The cranked middle link of an underwater arm has two outer plates, and this part is the filling between them. The datum is the knuckle pivot, with x and y in the plates' plane.

- Outer plates: 6061 aluminium, 15 mm thick, 20 mm apart, welded to this part. They run as a 70 mm wide limb from the pivot to a bend at (305, −130), then to the elbow at (270, −230), where they are 150 mm across.
- Elbow actuator: four M10 screws pass through all three layers, on a 92 mm circle about the elbow, at 45° to x.
- A cylinder's rod eye, 18 mm in radius, works between the plates at (220, −145).
- A bush of 13 mm radius sits at the pivot.
- Bending: up to 1.4 kN m in the plates' plane.
- Sea water. One a year.

The gap is 20 mm, so the core is one 20 mm plate. It is 6061-T6, to weld to its neighbours, and laser-cut to follow the crank.

From near the pivot to the bend it is a 50 mm wide bar. That leaves a ledge of about 5 mm or more inside the plates' edges for the fillet weld. It begins 38 mm from the pivot, clear of the bush. It also passes the rod eye by about 9 mm.

Past the bend it widens to a disc of 124 mm at the elbow. The four 11 mm screw holes lie within that disc, so the M10 screws clamp solid metal and cannot draw the outer plates together.

In the limb, the three layers have a section modulus of about 30,000 mm³, so 1.4 kN m gives 46 MPa. The holes are finished after welding, when all the layers are fixed.

The part in CadQuery (millimetres):

```python
"""Middle core."""

import math
import cadquery as cq

CLEAR = {3: 3.4, 4: 4.5, 5: 5.5, 6: 6.6, 8: 9, 10: 11, 12: 13.5, 16: 17, 20: 22, 24: 25}


def polar(r, angle):
    return (r * math.cos(math.radians(angle)), r * math.sin(math.radians(angle)))


def circle_of(count, r, first=0):
    return [polar(r, first + 360 * k / count) for k in range(count)]


EYE_HALF = 10
ELBOW_SCREWS = circle_of(4, 46, 45)
ELBOW = (270, -230)
KNEE = (305, -130)
ELBOW_BOLTS = [(ELBOW[0] + x, ELBOW[1] + y) for x, y in ELBOW_SCREWS]


def lobe(a, ra, b, rb):
    """A plate of two circles and the web between their tangents."""
    heading = math.degrees(math.atan2(b[1] - a[1], b[0] - a[0]))
    spread = math.degrees(math.acos((ra - rb) / math.dist(a, b)))

    def on(centre, r, angle):
        x, y = polar(r, heading + angle)
        return (centre[0] + x, centre[1] + y)

    return (
        cq.Workplane("XY")
        .moveTo(*on(a, ra, -spread))
        .lineTo(*on(b, rb, -spread))
        .threePointArc(on(b, rb, 0), on(b, rb, spread))
        .lineTo(*on(a, ra, spread))
        .threePointArc(on(a, ra, 180), on(a, ra, -spread))
        .close()
        .extrude(2 * EYE_HALF)
    )


result = (
    lobe((60, -20), 25, (KNEE[0], KNEE[1] + 5), 25)
    .union(lobe((KNEE[0], KNEE[1] + 5), 30, ELBOW, 62))
    .faces(">Z")
    .workplane(origin=(0, 0, 0))
    .pushPoints(ELBOW_BOLTS)
    .hole(CLEAR[10])
)
```
